- Limits how far the discharge reed of a helium pump can open, 48 times a second, for years.
- Datum: the axis of an M4 tapped hole, at the reed's upper face.
- The reed is spring steel, 0.3 mm thick. It is held flat as far as 7 mm from the datum; its round tip, 13 mm across, covers a port centred 28 mm away.
- It must open at least 1.5 mm over the port's centre, with less than 270 MPa of bending stress.
- Room: a pocket 15 mm wide with round ends, widening to a 23 mm circle round the port. Over the screw and the outer side of the port, the muffler's flange shuts it 6.2 mm above the datum; elsewhere it is open above.
- Hot helium with oil mist.
- One per pump, 300 a year.

A reed that strikes a straight, tilted stop bends sharply at its root. This stop is curved, so the reed rolls onto it and its stress is set by the radius: 206,000 × 0.3 / (2 × 130) = 238 MPa.

The 130 mm curve starts 7 mm from the screw, where the reed's flat root ends, and turns through 9°. Beyond it the tip runs on straight. That gives 1.7 mm of opening at the port's centre.

I cut it by laser from 2 mm DC01 and press the curve between two milled blocks in an arbor press, which is tool enough at 300 a year. Sheet rolls stand too far apart to curve a 42 mm blank to within 8 mm of its tip. The blocks start at a radius of about 110 mm, as the steel springs back, and are trimmed until the part comes out at 130 mm. Tumbling takes off the burrs that would mark the reed. It is 14.4 mm wide, so the 15 mm pocket keeps it in line with the reed, and a 4.5 mm hole takes the screw. Its tip is rounded and backs the reed across the whole port. It rises to 4.8 mm above the datum, which leaves 1.4 mm under the muffler's flange.

The model, in build123d:

```python
"""Reed stop."""

import math
from build123d import *

PX, NX, PY, NY, UP, DOWN = (Vector(v) for v in ((1, 0, 0), (-1, 0, 0), (0, 1, 0), (0, -1, 0), (0, 0, 1), (0, 0, -1)))
ON = (Align.CENTER, Align.CENTER, Align.MIN)
CLEAR = {3: 3.6, 4: 4.5, 6: 7, 8: 9}
REED_L = 28
REED_LIFT = 9
REED_ROOT = 7
STOP_T = 2
STOP_W = 14.4
STOP_R = 130  # the reed rolls onto this curve, which holds it to 240 MPa at 1.7 of lift


def at(point, way=UP):
    """A place whose z points along way; on a wall its y points up."""
    across = UP.cross(Vector(way))
    return Plane(point, across if across.length > 1e-6 else PX, way).location


def pierce(d, points, way):
    """Holes through sheet at points on or near it."""
    with Locations(*[at(p, way) for p in points]):
        Cylinder(d / 2, 10, mode=Mode.SUBTRACT)


tip = Pos(REED_ROOT, 0, STOP_R) * Rot(0, -REED_LIFT, 0) * Pos(0, 0, -STOP_R)
with BuildPart() as stop:
    with BuildSketch(Plane.YZ.offset(REED_ROOT)):
        Rectangle(STOP_W, STOP_T, align=ON[1:])
    revolve(axis=Axis((REED_ROOT, 0, STOP_R), NY), revolution_arc=REED_LIFT)
    for end, flat in ((Pos(REED_ROOT, 0) * Rot(0, 0, 180), REED_ROOT), (tip, REED_L - REED_ROOT - STOP_R * math.radians(REED_LIFT))):
        with BuildSketch(Plane(end)):
            SlotCenterToCenter(2 * flat, STOP_W)
            Rectangle(REED_L, REED_L, align=(Align.MIN, Align.CENTER), mode=Mode.INTERSECT)
        extrude(amount=STOP_T)
    pierce(CLEAR[4], [(0, 0, 0)], UP)

result = stop.part
```
